- Stands a GPS mast on the upper plate of a quadcopter.
- Underneath: a flat 1.6 mm circuit board with two 2.7 mm holes, 15.5 mm to each side of the mast's axis, for M2.5 x 8 button-head screws and nuts. The foot must lie flat on it.
- On top, on the axis: a socket 9 mm across with an M3 thread 6 mm deep in its base, held by an M3 x 8 countersunk screw from below.
- Load: a 24 g GPS module about 80 mm up, shaken by the rotors and knocked in crashes.
- 1,500 a year, outdoors.

The mast is a lever, so the foot spreads its load over the board. Two crossed bars, each 39 x 10 mm, brace it both along and across the craft with less metal than a full disc.

It is milled from 3 mm 6061 plate. The centre hole is countersunk from below to 6.72 mm, so the M3 head sinks in and the foot lies flat. The screw then reaches 5 mm into the socket.

Each bar end has a radial slot of 10 x 3 mm. The M2.5 screws sit at the outer ends of two opposite slots, where they have the longest lever against tipping, with 2.5 mm of metal beyond. The other two slots make the foot the same both ways round, so it can't be turned wrongly. It can still be put on upside down, which leaves the M3 head proud: the countersink must face the board. Inner and outer corners have a 3.5 mm radius.

CAD program (build123d, mm):

```python
"""Mast foot."""

from math import hypot
from build123d import *

CLEAR = {2: 2.4, 2.5: 2.9, 3: 3.4}
SUNK_HEAD = 6.72  # ISO 10642 M3
CROSS_FOOT = (39, 10, 3)
FOOT_SLOT = (10, 3)
FOOT_SLOT_R = 12

length, width, thick = CROSS_FOOT
with BuildPart() as foot:
    with BuildSketch() as cross:
        for turn in (0, 90):
            RectangleRounded(length, width, 3.5, rotation=turn)
        fillet(cross.vertices().filter_by(lambda v: hypot(v.X, v.Y) < width), 3.5)
        with PolarLocations(FOOT_SLOT_R, 4):
            SlotOverall(*FOOT_SLOT, mode=Mode.SUBTRACT)
    extrude(amount=thick)
    with Locations(Rot(180, 0, 0)):
        CounterSinkHole(CLEAR[3] / 2, SUNK_HEAD / 2, counter_sink_angle=90)

result = foot.part
```
